In a harvesting robot, a fork lifts a full crate. This piece joins its two arms to the lifting gear. One a year.

Datum: midway between two slide blocks, in their face; "along" is level, "up" is vertical.

- Slide blocks at ±85 along, each with four M3 threads on a 20 x 20 square centred at height 0.
- The lead screw's nut block takes two M4 screws at ±13 along, height 0, from the crate's side.
- Arms, 8 mm thick, at ±195 along, each with two M4 threads at heights 10.1 and 21.1.
- Fixed crate seats stand at 188 to 204 along on both sides, up to height 2.2. The fork must pass above them in its lowest place.
- End stops and inductive switches, between 35 and 65 along, need an edge at height -20 on one side and +30 on the other.
- Load: 60 N, centred 203 mm out from the slide blocks' face.
- Damp, with soil and leaves.

The screwed neighbours lie on parallel faces, so this is a flat plate: 5 mm aluminium 6061-T6, laser cut, with its screw holes drilled.

It is 406 mm long. The middle is 50 mm high, from -20 to +30, which gives the stops and switches their edges. Beyond the slides the lower edge rises, and the ends are only 26 mm high. They pass 1.9 mm above the crate seats.

Each arm brings 30 × 0.203 = 6.1 N m, which twists the end of the plate. In the 26 x 5 section that makes 6,090 / (0.292 × 25.9 × 25) = 32 MPa. Strength is ample, but stiffness is modest: at full load the crate's middle sinks by about 4 mm. I accept that for a crate that only has to stay aloft.

Two windows of 38 x 24 mm with 6 mm corners lighten the middle, where the stress is low. They leave 13 mm of plate along both edges for the stops.

CAD program (FreeCAD, mm):

```python
"""Fork plate. Drawn with x along and y up; the brief's datum lies at (374, 215, 5). It hangs on both slides, and its ends clear the seats."""

from math import cos, radians, tan
import FreeCAD as App
import Part
from FreeCAD import Vector

PLATE_T = 5
M3_HOLE = 3.4
M4_HOLE = 4.5
BAR = 20
CRATE_X = -76
CRATE_Y = 374
CRATE_H = 75
CRATE_TILT = 4  # degrees, down away from this plate, so that the first head rolls out of the way of the second
CRATE_RIM_H = 6
CRATE_Z, NESTING = 130, 28  # the lower crate hangs in seats; the upper one hangs in it on the fork
RIM_UNDER = CRATE_H - CRATE_RIM_H
FORK_X, FORK_PLATE_Z, FORK_WINDOW = 127, (195, 245), (38, 24)
FORK_TOP = CRATE_Z + (RIM_UNDER + NESTING) / cos(radians(CRATE_TILT)) + (FORK_X - PLATE_T - CRATE_X) * tan(radians(CRATE_TILT))
ARM_T = 8
ARM_H = 20
ARM_Y = 195
ARM_SCREWS = (5, 16)
SLIDE_BLOCK_Z = 215
SLIDE_BLOCK_PITCH = 20
COLUMNS_Y = (CRATE_Y - 85, CRATE_Y + 85)
NUT_BLOCK_SCREWS = 26
SIDES = (-1, 1)


def grid(du, dv, at=(0, 0)):
    """The four corners of a rectangular hole pattern."""
    return [(at[0] + i * du / 2, at[1] + j * dv / 2) for i in (-1, 1) for j in (-1, 1)]


def rounded(solid, radius):
    """A plain prism with its upright edges rounded."""
    return solid.makeFillet(radius, [e for e in solid.Edges if e.BoundBox.ZLength > PLATE_T / 2])


def holes(part, points, d):
    """Through holes along z in a part."""
    return part.cut([Part.makeCylinder(d / 2, 1000, Vector(u, v, -500)) for u, v in points])


FORK_HOLES = {"slides": [q for y in COLUMNS_Y for q in grid(SLIDE_BLOCK_PITCH, SLIDE_BLOCK_PITCH, (y, SLIDE_BLOCK_Z))],
              "nut": [(CRATE_Y + s * NUT_BLOCK_SCREWS / 2, SLIDE_BLOCK_Z) for s in SIDES],
              "arms": [(CRATE_Y + s * ARM_Y, FORK_TOP - down) for s in SIDES for down in ARM_SCREWS]}

(low, high), end, inner = FORK_PLATE_Z, ARM_Y + ARM_T, COLUMNS_Y[1] - CRATE_Y + BAR
half = [(inner, low), (end - 2 * BAR, FORK_TOP - ARM_H - 2), (end, FORK_TOP - ARM_H - 2), (end, high)]
points = [Vector(CRATE_Y + y, z, 0) for y, z in half] + [Vector(CRATE_Y - y, z, 0) for y, z in reversed(half)]
p = rounded(Part.Face(Part.makePolygon(points + points[:1])).extrude(Vector(0, 0, PLATE_T)), 2)

for y in COLUMNS_Y:
    corner = Vector((CRATE_Y + y) / 2 - FORK_WINDOW[0] / 2, (low + high) / 2 - FORK_WINDOW[1] / 2, 0)
    p = p.cut(rounded(Part.makeBox(*FORK_WINDOW, PLATE_T, corner), 6))

p = holes(p, FORK_HOLES["slides"], M3_HOLE)
p = holes(p, FORK_HOLES["nut"] + FORK_HOLES["arms"], M4_HOLE)

result = p
Part.show(result)
```
